Each of a robot's two camera housings is loaded from the front: camera (0.33 kg), heater (55 g) and junction block (20 g, 68 mm wide) slide in on this part, which hangs from the front cap alone. From the cap's rear face and the lens axis, its top lies 30 mm below the axis; M3 screws hold the camera at 45 and 80 mm back on the centre line, the heater at 163 mm, 14 to each side, and the block at 211 mm, 20 to each side. The cap has M4 threads 46 mm below the axis, 15 to each side. Inside, the housing is 250 mm deep and 108 wide at the tray, narrowing to 72 at its floor, 57 below the axis, and two screw bosses 12.6 across run its whole length, one to each side, 45 out and 39 below the axis; shocks reach 5 g, and 400 are needed a year.

It is a cantilever, so the root matters. With its own 0.11 kg, the load at 5 g bends the fold with 2.1 N m. I take 2.5 mm sheet of 5052. The fold is 56 mm wide and sees 36 MPa, and the section between the two screw holes 43, where the sheet yields near 190.

One laser-cut blank with a single fold does the job. The lip turns down and lies flat against the cap. It is only 56 mm wide because the housing narrows below. The tray itself widens to 72 mm behind the lip, room enough for the units, and ends 227 mm back, past the junction block's screws. The housing's screw bosses set that width: their tops lie only 0.2 mm below the tray's underside, while its rear end sags some 0.8 mm at rest and five times that at 5 g, so a tray of 94 mm would land on them. At 72 mm it passes between the bosses, 77 apart, and still carries the junction block. All units are screwed from below through plain holes, so the loaded tray can be wired and tested on the bench.

The model, in OpenSCAD:

```openscad
// Camera tray. z runs forward along the lens axis from the housing's middle, and y is up; the cap's rear face is at z = 125.

$fn = 96;

GASKET = 1;
BARREL_HALF = 124;
TRAY_Y = -30;
TRAY_T = 2.5;
TRAY_BACK = -102;
JUNCTION_Z = -86;
CAP_BACK = BARREL_HALF + GASKET;
CLEAR_3 = 3.4;
CLEAR_4 = 4.5;

TRAY_SCREWS = [for (x = [-15, 15]) [x, -46]];  // x, y
CAMERA_SCREWS = [for (z = [45, 80]) [0, z]];  // x, z
HEATER_SCREWS = [for (x = [-14, 14]) [x, -38]];
JUNCTION_SCREWS = [for (x = [-20, 20]) [x, JUNCTION_Z]];

half_width = 36;
lip_half = 28;
taper = 20;
corner_r = 4;
bend_r = 3.5;  // inside the bend
flange_length = 17;
lip = CAP_BACK - TRAY_T - bend_r;
eps = 0.01;

// The tray's flat outline, with x across and y forward.
module outline() {
    turn = atan((half_width - lip_half) / taper);
    hull() {
        for (x = [-1, 1] * (half_width - corner_r),
             y = [TRAY_BACK + corner_r, lip - taper - corner_r * tan(turn / 2)])
            translate([x, y]) circle(corner_r);
        translate([-lip_half, lip - 1]) square([2 * lip_half, 1]);
    }
}

function arc(centre, r, a0, a1, n = 24) =
    [for (i = [0:n]) let (a = a0 + (a1 - a0) * i / n) centre + r * [cos(a), sin(a)]];

// The bend and the flange from the side, with x up and y forward; it starts inside the flat sheet.
module flange_profile() {
    hinge = [TRAY_Y - TRAY_T - bend_r, lip];
    end = hinge[0] - flange_length;
    polygon(concat(
        [[TRAY_Y, lip - 1]],
        arc(hinge, bend_r + TRAY_T, 0, 90),
        [[end, CAP_BACK], [end, CAP_BACK - TRAY_T]],
        arc(hinge, bend_r, 90, 0),
        [[TRAY_Y - TRAY_T, lip - 1]]
    ));
}

// Holes through a sheet that lies on z = 0.
module bore(places, d) {
    for (at = places)
        translate([at[0], at[1], -eps]) cylinder(d = d, h = TRAY_T + 2 * eps);
}

difference() {
    union() {
        // it sags between the housing's screw bosses, 77 apart
        translate([0, TRAY_Y, 0]) rotate([90, 0, 0])
            linear_extrude(TRAY_T) outline();
        translate([-lip_half, 0, 0]) rotate([90, 0, 90])
            linear_extrude(2 * lip_half) flange_profile();
    }
    translate([0, 0, CAP_BACK - TRAY_T]) bore(TRAY_SCREWS, CLEAR_4);
    translate([0, TRAY_Y, 0]) rotate([90, 0, 0])
        bore(concat(CAMERA_SCREWS, HEATER_SCREWS, JUNCTION_SCREWS), CLEAR_3);
}
```
